A camera mount's circuit board needs a weatherproof lower housing beside the yoke.

- Datum: underside of a horizontal plate, Z up; X 0 at the outer face of the yoke's upright, X outward; Y 0 midway between the screws.
- The plate ends at X 18. A lid, 28 mm wide, continues from X 18.3 to 40 and covers the board's upper part.
- Screws from above: two 2.2 mm tapping screws through the plate at (12, ±9.5); two M2 through the lid at (22.5, ±9.5), often undone.
- The board stands upright across X, at X 33.8 to 35. It is 25 mm wide, 1.2 thick, and reaches from Z -11.8 to 19.2.
- Leads and their plugs, which need an 8 mm bore, pass into the upright through an 11.2 mm hole in its 1 mm cover, at Y -2, Z -7.5. Behind the cover the upright is solid, but for a channel 7 mm wide for the leads.
- Sponge seals: 0.7 mm squeezed at the plate, 1.4 mm at the upright.
- Rain, condensation, landings at five times gravity. 400 a year.

The lead tube stands out sideways and would need a slide in a mould. At 400 a year it is sintered in PA12, open side up.

The box is 35 x 28 mm with 1.2 mm walls, and its underside lies 13 mm under the plate. Its rim stops 0.7 mm short of the plate. Round stops on the four bosses bridge that gap, so the screws cannot overpress the sponge. The lid's bosses are bored 3 mm for brass M2 inserts, because that lid is opened often; the others have 1.7 mm pilot holes.

Ribs on both side walls hold the board with 0.2 mm of play on each face. A bar across the box carries the sponge under the slit between plate and lid.

The lead tube is 10.4 mm outside and 8 mm inside. It reaches 0.5 mm into the upright's 1 mm cover, and its 14.4 mm flange presses the second seal. The tube's end at X -0.5 stays 0.5 mm clear of the solid upright behind the cover: a tube right through the cover would touch the upright, with no play for the 0.3 mm that sintering can add. Two 1.5 mm holes, each with a wick, drain both sides of the board. Bare holes wouldn't do so at rest: surface tension holds 4 x 0.072 / (9810 x 0.0015) = 0.020 m of water over such a hole, and the box is only 11.8 mm deep inside. So a 1 mm polyester cord is knotted into each hole and hangs 35 mm below the box, to draw the water out: the drop at the cord's end can itself hold 4 x 0.072 / (9810 x 0.001) = 0.029 m of water.

The part in CadQuery (millimetres):

```python
"""Control box. A point at (X, Y, Z) from the brief's datum lies at (-35 - X, 3 - Y, 159 + Z) here, so outward is -X."""

import cadquery as cq

SINK_SEAL_THICK = 1.4
EDGE_BREAK = 0.5
PLATE_Z = 159
TILT_Y, TILT_Z = 5, 91
ARM_X = -29
ARM_THICK = 5
COVER_THICK = 1
ARM_LEAD_Z = 61
LEAD_BORE = 8  # a ten-pole JST SH plug passes beside the other leads
FOAM_THICK = 0.7
STOP_D = 5
BOX_X = (-75, -40)
BOX_Y = 3
BOX_WIDTH = 28
BOX_Z = 146
BOX_WALL = 1.2
BOX_LID_SCREWS = [(-57.5, BOX_Y + y) for y in (-9.5, 9.5)]
BOX_PLATE_SCREWS = [(-47, BOX_Y + y) for y in (-9.5, 9.5)]
BOX_RIM, BOX_BAR_X, DRAIN_D = PLATE_Z - FOAM_THICK, (-55.5, -51), 1.5  # the bar carries the gasket under the slit between lid and plate
GIMBAL_BOARD_X = -70
GIMBAL_BOARD_THICK = 1.2
SLOT_PLAY = 0.2
SLOT_DEPTH = 1.5
NOZZLE_D, NOZZLE_Z = 10.4, TILT_Z + ARM_LEAD_Z - 0.5  # the lead tube, which bushes the leads through the upright's cover
NOZZLE_SEAL_D, NOZZLE_SEAL_X = 14.4, ARM_X - ARM_THICK - COVER_THICK - SINK_SEAL_THICK
NOZZLE_PLAY = 0.5  # between the lead tube's end and the solid upright behind the cover
PILOT_TAPPING = 1.7


def posts(d, z, at, plane="XY"):
    """Bosses or holes of diameter d, square to a plane and between two heights above it."""
    return cq.Workplane(plane).workplane(offset=z[0]).pushPoints(at).circle(d / 2).extrude(z[1] - z[0])


def board_slots(z):
    """Ribs on both side walls of the control box, with the slot that holds the gimbal board."""
    ribs = [
        (face + way * (SLOT_PLAY + 0.5), BOX_Y + s * (BOX_WIDTH / 2 - BOX_WALL - SLOT_DEPTH / 2))
        for s in (-1, 1)
        for face, way in ((GIMBAL_BOARD_X, -1), (GIMBAL_BOARD_X + GIMBAL_BOARD_THICK, 1))
    ]
    return cq.Workplane("XY", origin=(0, 0, z[0])).pushPoints(ribs).rect(1, SLOT_DEPTH).extrude(z[1] - z[0])


middle, length, floor = sum(BOX_X) / 2, BOX_X[1] - BOX_X[0], BOX_Z + BOX_WALL

cavity = (
    cq.Workplane("XY", origin=(middle, BOX_Y, floor))
    .rect(length - 2 * BOX_WALL, BOX_WIDTH - 2 * BOX_WALL)
    .extrude(PLATE_Z - BOX_Z)
    .edges("|Z")
    .fillet(0.5)
)
bar = (
    cq.Workplane("XY", origin=(sum(BOX_BAR_X) / 2, BOX_Y, BOX_RIM - 1.5))
    .rect(BOX_BAR_X[1] - BOX_BAR_X[0], BOX_WIDTH)
    .extrude(1.5)
)
nozzle = [(TILT_Y, NOZZLE_Z)]

result = (
    cq.Workplane("XY", origin=(middle, BOX_Y, BOX_Z))
    .rect(length, BOX_WIDTH)
    .extrude(BOX_RIM - BOX_Z)
    .edges("|Z")
    .fillet(1.5)
    .faces("<Z")
    .edges()
    .chamfer(EDGE_BREAK)
    .cut(cavity)
    .union(board_slots((floor, BOX_RIM)))
    .union(bar)
    .union(posts(7, (floor, BOX_RIM), BOX_LID_SCREWS + BOX_PLATE_SCREWS))
    .union(posts(STOP_D, (BOX_RIM, PLATE_Z), BOX_LID_SCREWS + BOX_PLATE_SCREWS))
    .cut(posts(3, (PLATE_Z - 5.5, PLATE_Z), BOX_LID_SCREWS))
    .cut(posts(PILOT_TAPPING, (PLATE_Z - 6, PLATE_Z), BOX_PLATE_SCREWS))
    .cut(posts(DRAIN_D, (BOX_Z, floor), [(GIMBAL_BOARD_X + x, BOX_Y) for x in (-2, 8)]))  # a drain on each side of the board, for a wick of 1 mm cord
    .union(posts(NOZZLE_D, (BOX_X[1] - BOX_WALL, ARM_X - ARM_THICK - NOZZLE_PLAY), nozzle, "YZ"))
    .union(posts(NOZZLE_SEAL_D, (NOZZLE_SEAL_X - BOX_WALL, NOZZLE_SEAL_X), nozzle, "YZ"))
    .cut(posts(LEAD_BORE, (BOX_X[1] - 2 * BOX_WALL, ARM_X), nozzle, "YZ"))
)
```
